- Small door in the back of a pipette's grip. Users open it by fingernail to reach an adjusting lever, then press it shut. No tools.
- Datum: pipette axis; z = 0 at the opening's centre; +y outward.
- Opening: 15 wide, 14 high, corners 1. Round it lies a seat 17.16 × 16.16, 1 deep below the grip's surface.
- The grip's surface is oval, about 25.5 wide and 14.3 from axis to back. Its wall's inner edge beside the opening is near y 9.3.
- A nail scoop in the grip leads to the upper edge.
- Behind: a tube of radius 9.2, and the lever, which sweeps radius 12.15 over ±24° between z 2.2 and 6.8. At the middle of the opening's lower edge, a catch 5 wide that holds the grip reaches y 12.9 between z -7 and -5. The door must not touch lever or catch.
- Opening force about 6 N.
- Sterilised in place at 121 °C; wiped with ethanol.
- Yearly need: 40,000.

The door must hold by itself, yet come out with a nail. I use four barbs on springy arms, two each side, clear of the lever's sweep.

Each arm is 0.8 mm thick and runs up or down from a short post. The barbs stand 0.34 mm past the opening's edge. If the posts were rigid, the arm's strain would be 1.5 × 0.8 × 0.34 / 2.5² = 6.5%. Glass-filled plastic would crack at that, so the material is plain polypropylene, which also bears the steam. The posts give a little and lower the figure.

The barbs lead in at 18° and have a steeper but still sloping back, so the door goes in easily and can be prised out.

The plate is about 1 mm thick and laps the opening by 1 mm all round, flush with the grip. Its upper edge is bevelled for the nail. It is injection moulded, with a slide from each end to form the slots behind the arms.

CAD program (build123d, mm):

```python
"""Hatch. Here z counts from the grip's foot, so the opening's centre lies at z = 38 (HATCH_Z)."""

import functools
import math
from build123d import *

RUN = 0.16
HANDLE_H = 96.5
HANDLE = [  # height, half width, front, back, fullness of the front
    (0, 13.6, 14.9, 14.6, 2.1), (12, 13.7, 14.9, 14.6, 2.1), (24, 13.4, 15, 14.5, 2.25), (36, 12.8, 15, 14.3, 2.45), (48, 12.5, 15, 14.1, 2.6),
    (60, 12.55, 15, 14.1, 2.6), (72, 12.55, 15, 14.1, 2.6), (84, 12.3, 15, 13.8, 2.6), (HANDLE_H, 12.1, 15, 13.5, 2.6)]
HATCH_W, HATCH_H, HATCH_Z, HATCH_T, HATCH_LAP, BARB_Y, BARB_Z, BARB_L = 15, 14, 38, 1, 1, 8.75, 5, 1.6


def polar(r, angle):
    return r * math.cos(math.radians(angle)), r * math.sin(math.radians(angle))


def half_section(*points):
    """A face in XZ through (radius, height) points, to revolve."""
    return Face(Wire.make_polygon([(r, 0, z) for r, z in points]))


def oval(z, half, front, back, full=2.0):
    """The handle's section: an ellipse behind, fuller in front."""
    points = []
    for angle in range(90, 450, 15):
        c, s = polar(1, angle)
        depth, n = (back, 2) if s > 0 else (front, full)
        r = (abs(c / half) ** n + abs(s / depth) ** n) ** (-1 / n)
        points.append(Vector(r * c, r * s, z))
    return Face(Wire([Edge.make_spline(points, periodic=True, parameters=list(range(25)))]))


def rounded(plane, w, h, radius):
    with BuildSketch(plane) as outline:
        RectangleRounded(w, h, radius)
    return outline.sketch


def front(y, z):
    """A plane across y that looks toward the front."""
    return Plane((0, y, z), x_dir=(1, 0, 0), z_dir=(0, -1, 0))


@functools.cache
def handle_body():
    return Solid.make_loft([oval(*row).outer_wire() for row in HANDLE])


def hatch_outside(more=0.0):
    """All within the hatch's outline that lies outside its seat."""
    with BuildPart() as outside:
        extrude(rounded(front(6, HATCH_Z), HATCH_W + 2 * HATCH_LAP + more, HATCH_H + 2 * HATCH_LAP + more, 2), -10)
        add(Pos(0, -HATCH_T) * handle_body(), mode=Mode.SUBTRACT)
    return outside.part


def nail_scoop():
    """It slopes down the shell and in under the hatch's upper edge, which it bevels."""
    edge = HATCH_Z + HATCH_H / 2 + HATCH_LAP
    with BuildPart() as scoop:
        revolve(half_section((9.5, edge - 1.3), (9.5, edge + 0.2), (10.85, edge + 0.2), (12.6, edge + 4), (12.6, edge + 0.05), (11.6, edge + 0.05), (11, edge - 1.3)).rotate(Axis.Z, 73), Axis.Z, 34)
    return Pos(0, 1.9) * scoop.part


x = (HATCH_W - RUN) / 2
arm = [(x - 0.8, BARB_Y + 0.55), (x - 0.8, BARB_Y - 1.3), (x, BARB_Y - 1.3), (x, BARB_Y + 0.55)]
post = [(x - 0.8, BARB_Y + 2.8), arm[0], arm[3], (x, BARB_Y + 2.3)]
barb = [arm[2], (x + 0.42, BARB_Y), arm[3]]
with BuildPart() as hatch:
    extrude(rounded(front(6, HATCH_Z), HATCH_W - RUN, HATCH_H - RUN, 1), -10)  # its back is straight over the arms
    extrude(oval(HATCH_Z, *HANDLE[4][1:]).moved(Pos(0, -HATCH_T)), HATCH_H, both=True, mode=Mode.SUBTRACT)
    add(hatch_outside())
    add(handle_body(), mode=Mode.INTERSECT)
    add(nail_scoop(), mode=Mode.SUBTRACT)
    for outline, z, length in ((post, 0, 5), (arm, 0, 2 * BARB_Z + BARB_L), (barb, -BARB_Z, BARB_L), (barb, BARB_Z, BARB_L)):
        with BuildSketch(Plane.XY.offset(HATCH_Z + z)):
            Polygon(*outline, align=None)
            mirror(about=Plane.YZ)
        extrude(amount=length / 2, both=True)

result = hatch.part
```
